A four-wheel indoor robot steers by skidding, so its tyres scrub sideways in every turn. Design the tyre. Dimensions are about the wheel's axis and middle plane.

- The plastic rim has a seat 49.2 mm in diameter and 23.6 mm wide, between two flanges 52 mm in diameter and 1.2 mm thick.
- The tyre must go on by hand, without glue, and stay on.
- Its outer diameter is 67 mm, which sets the robot's height. It may be no wider than the rim's 26 mm.
- It carries 2.7 N in use and 25 N when somebody leans on the robot.
- The drive gives up to 0.078 N m.
- Floors are smooth and dry.
- 8,000 a year.

Going on over a flange without glue asks for a material that stretches, and scrubbing asks for one that wears well: natural rubber, moulded.

The beads are 47.4 mm inside, so they sit on the 49.2 mm seat with 3.8% stretch and are trapped between the flanges. Outside them the tyre's edges reach over the flanges to the full 26 mm, so no hard plastic touches the floor.

The tyre is a hollow shell with walls of about 2 mm, which gives a little under load and saves rubber. The mould's core is 61.8 mm across and has to leave through the 47.4 mm beads. That is a stretch of 30%, which rubber takes.

The crown falls 0.6 mm by 6.5 mm off the middle and 3.8 mm at the edges, so the tyre bears mainly on its centre and scrubs over a narrower patch. The tread has 23 pitches of slanted blocks, 0.6 mm high.

The part in FreeCAD (millimetres):

```python
"""Tyre. About its middle plane: a hollow shell whose beads lie between the rim's flanges."""

import math
import FreeCAD as App
import Part
from FreeCAD import Vector

TYRE_D, TYRE_W = 67, 26
RIM_D, RIM_SEAT, FLANGE_T = 52, 49.2, 1.2
TYRE_WALL, TYRE_STRETCH = 2, 1.8
TREAD_H, TREAD_COUNT, CROWN_W, CROWN_DROP, SHOULDER_DROP = 0.6, 23, 13, 0.6, 3.8
BLOCK_L, BLOCK_W, BLOCK_SKEW, BLOCK_GAP = 5.6, 5, 3, 1.8
SHOULDER_L, SHOULDER_FROM, SHOULDER_TO = 6.4, 7.8, 12.2

O, Z = Vector(0, 0, 0), Vector(0, 0, 1)


def polygon(points):
    return Part.Face(Part.makePolygon(points + points[:1]))


def tyre_section(depth, side=TYRE_W / 2):
    """From the bead out to that deep under the tread, and that far to each side of the middle plane."""
    crown, bead = TYRE_D / 2 - depth, (RIM_SEAT - TYRE_STRETCH) / 2
    shoulder = crown - SHOULDER_DROP * side / (TYRE_W / 2)
    fillet = 1.5
    start = Vector(crown, 0, BLOCK_GAP / 4)
    end = Vector(crown - CROWN_DROP, 0, CROWN_W / 2)

    # the arc that carries on from the camber to the shoulder
    camber = (end - start).normalize()
    inward = Vector(-camber.z, 0, camber.x)
    chord = Vector(shoulder, 0, side) - end
    radius = chord.dot(chord) / (2 * chord.dot(inward))
    centre = end + inward * radius

    # the fillet between that arc and the side
    z = side - fillet
    x = centre.x + math.sqrt((radius - fillet) ** 2 - (z - centre.z) ** 2)
    corner = Vector(x, 0, z)
    outward = (corner - centre).normalize()
    arc_end = centre + outward * radius
    side_start = Vector(x, 0, side)

    half = [
        Part.LineSegment(start, end).toShape(),
        Part.Arc(end, centre + (outward - inward).normalize() * radius, arc_end).toShape(),
        Part.Arc(arc_end, corner + (outward + Z).normalize() * fillet, side_start).toShape(),
        Part.LineSegment(side_start, Vector(bead, 0, side)).toShape(),
    ]
    edges = half + [Part.LineSegment(Vector(bead, 0, side), Vector(bead, 0, -side)).toShape()]
    edges += [edge.mirror(O, Z) for edge in reversed(half)]
    edges.append(Part.LineSegment(Vector(crown, 0, -BLOCK_GAP / 4), start).toShape())
    return Part.Face(Part.Wire(edges))


side, bead = TYRE_W / 2, (RIM_SEAT - TYRE_STRETCH) / 2
heel = side - FLANGE_T

# one pitch of the tread: two slanted blocks and two on the shoulders
near, far = BLOCK_GAP / 2, BLOCK_GAP / 2 + BLOCK_W
point = (BLOCK_L + BLOCK_SKEW) / 2
slanted = polygon([
    Vector(RIM_D / 2, -point, near),
    Vector(RIM_D / 2, BLOCK_L - point, near),
    Vector(RIM_D / 2, point, far),
    Vector(RIM_D / 2, point - BLOCK_L, far),
]).extrude(Vector(TYRE_D - RIM_D, 0, 0))
arc = math.degrees(2 * SHOULDER_L / TYRE_D)
shoulder = polygon([
    Vector(RIM_D / 2, 0, SHOULDER_FROM - 3),
    Vector(TYRE_D / 2, 0, SHOULDER_FROM + 0.4),
    Vector(TYRE_D / 2, 0, SHOULDER_TO + 0.3),
    Vector(RIM_D / 2, 0, SHOULDER_TO - 0.5),
]).rotated(O, Z, -arc / 2).revolve(O, Z, arc)
blocks = slanted.multiFuse([shoulder, slanted.mirror(O, Z), shoulder.mirror(O, Z)])
blocks = blocks.common(tyre_section(0).revolve(O, Z, 360))

tyre = tyre_section(TREAD_H).revolve(O, Z, 360)
tyre = tyre.multiFuse([blocks.rotated(O, Z, (180 + 360 * i) / TREAD_COUNT) for i in range(TREAD_COUNT)])
hollow = tyre_section(TREAD_H + TYRE_WALL, heel - TYRE_WALL).revolve(O, Z, 360)
# room for a flange
flange = polygon([
    Vector(bead, 0, heel),
    Vector(RIM_D / 2 + 0.1, 0, heel),
    Vector(RIM_D / 2 + 0.3, 0, side),
    Vector(bead, 0, side),
]).revolve(O, Z, 360)
tyre = tyre.cut([hollow, flange, flange.mirror(O, Z)])

result = tyre.removeSplitter()
Part.show(result)
```
